Halfway up a robot's lower arm is a service opening, through which a fitter reaches the clip that holds the cables. Design its cover.

The opening is round, 66 mm across, in a machined pad of 98 mm. Four M5 threads lie on an 84 mm circle about the same centre, at 45° to the arm's length. A flat rubber gasket, 1 mm thick, lies between and should be squeezed to 0.8 mm.

Nothing passes through the cover, and it carries no load beyond a hand leaning on it. Outside there is coolant mist and fine chips; inside, only cables, which stay clear of the opening. It comes off with an ordinary hexagon key. The yearly need is 300.

A flat disc does this job. I take 2 mm steel sheet, laser cut to 98 mm, so that it ends flush with the pad and leaves no ledge for chips.

The four screws stand 84 × sin 45° = 59 mm apart, and the sheet has to press the gasket between them as well as under their heads. The gasket has 16 mm of width all round, so small unevenness does no harm.

The holes are 5.5 mm for M5, on the 84 mm circle. With no bends or threads, the disc needs only deburring and paint after the laser. It is the same on both faces and can't be fitted the wrong way round.

The part in CadQuery (millimetres):

```python
"""Middle cover."""

import cadquery as cq

CLEAR = {3: 3.4, 4: 4.5, 5: 5.5, 6: 6.6, 8: 9, 10: 11, 12: 13.5}
COVER, PCD, COUNT = 98, 84, 4
COVER_THICK = 2

result = (
    cq.Workplane("XY")
    .circle(COVER / 2)
    .polarArray(PCD / 2, 180 / COUNT, 360, COUNT)
    .circle(CLEAR[5] / 2)
    .extrude(COVER_THICK)
)
```
